- Stiffening plate for a server CPU cooler. It backs the thin copper rim of a vapour chamber, so that six spring screws don't bend it.
- Datum: centre of the chamber. The rim lies on top of this part and measures 120 (x) x 103.6 (y), corners R2.
- The chamber's pad points down through this part. At its root it is 79 x 77.3, with ears making it 103 x 38 across the middle; corners R3, sizes +-0.5. Its face is 3.5 below the rim; this part must stay above that face, clear of the socket.
- Screw shanks, 6 across, at (±53.8, ±25) and (0, ±45.35). This part guides them.
- Tight, the screws press down with 125 N each at the four side points and 225 N each at the two centre points.
- At rest, a clip 11 across on each screw pulls up against the underside with 31 N (side) or 75 N (centre).
- Indoor air. The chamber is sealed and holds water: no joint above 170 °C.
- 30,000 a year.

The plate has to be stiff within 3.5 of depth, with the pad's face still lowest. Steel C45 at 2.5 thick leaves the pad 1 proud. Aluminium of equal stiffness would need 2.5 x (205 / 70)^(1/3) = 3.6, and would reach below the pad's face.

It is a closed ring with the rim's own outline, so all six load points are tied together. The window follows the pad and its ears with 0.45 all round. A pad at its largest takes 0.25 of that on each side.

Holes of 6.4 give the 6 mm shanks 0.2 all round: enough to slide, close enough to guide. They also leave a broad seat for the 11 mm clips.

At this volume it is pierced and blanked from strip. That asks for one thickness, rounded window corners and enough metal beside the holes; the least is 3.0, at the outer edge by the side screws. Tumbling takes off the burrs, and nickel plating lets low-melting solder bond it to the rim and keeps rust away.

The part in FreeCAD (millimetres):

```python
"""Frame."""

import math

import FreeCAD as App
import Part
from FreeCAD import Vector

LENGTH = 120
DEPTH = 103.6
CORNER_R = 2
SIDE_X, SIDE_Y, CENTRE_Y = 107.6 / 2, 50 / 2, 90.7 / 2
SIDE_SEATS = [(-SIDE_X, -SIDE_Y), (SIDE_X, SIDE_Y), (SIDE_X, -SIDE_Y), (-SIDE_X, SIDE_Y)]  # in tightening order
CENTRE_SEATS = [(0, -CENTRE_Y), (0, CENTRE_Y)]
FRAME_T = 2.5
PAD_R = 3
PAD_L, PAD_W, EARS_L, EARS_W = 79, 77.3, 103, 38  # at the pad's root, within the SP7 keep-out
WINDOW_GAP = 0.45  # round the pad's root, which is pressed to +-0.5 with a radius of 0.5 at most; the reflow fixture pins the centre holes in line
FRAME_HOLE_D = 6.4


def rounded_face(corners, radius):
    """A face with square corners, each rounded to the radius."""
    points = [Vector(x, y, 0) for x, y in corners]
    edges = []
    for i, p in enumerate(points):
        following = points[(i + 1) % len(points)]
        back = (points[i - 1] - p).normalize()
        ahead = (following - p).normalize()
        start = p + back * radius
        middle = p + (back + ahead) * (radius * (1 - math.sqrt(0.5)))
        end = p + ahead * radius
        edges.append(Part.Arc(start, middle, end).toShape())
        edges.append(Part.LineSegment(end, following - ahead * radius).toShape())
    return Part.Face(Part.Wire(edges))


def base_outline(hole_d):
    """The plan of chamber and frame, with the six screw holes."""
    x, y = LENGTH / 2, DEPTH / 2
    plan = rounded_face([(x, -y), (x, y), (-x, y), (-x, -y)], CORNER_R)
    holes = [
        Part.Face(Part.Wire(Part.makeCircle(hole_d / 2, Vector(hx, hy, 0))))
        for hx, hy in CENTRE_SEATS + SIDE_SEATS
    ]
    return plan.cut(holes)


def pad_outline(grow=0):
    # The pad's root with its two ears
    px, py = PAD_L / 2 + grow, PAD_W / 2 + grow
    ex, ey = EARS_L / 2 + grow, EARS_W / 2 + grow
    corners = [
        (ex, -ey), (ex, ey), (px, ey), (px, py),
        (-px, py), (-px, ey), (-ex, ey), (-ex, -ey),
        (-px, -ey), (-px, -py), (px, -py), (px, -ey),
    ]
    return rounded_face(corners, PAD_R)


window = pad_outline(WINDOW_GAP).extrude(Vector(0, 0, FRAME_T))
frame = base_outline(FRAME_HOLE_D).extrude(Vector(0, 0, FRAME_T)).cut(window)

result = frame
Part.show(result)
```
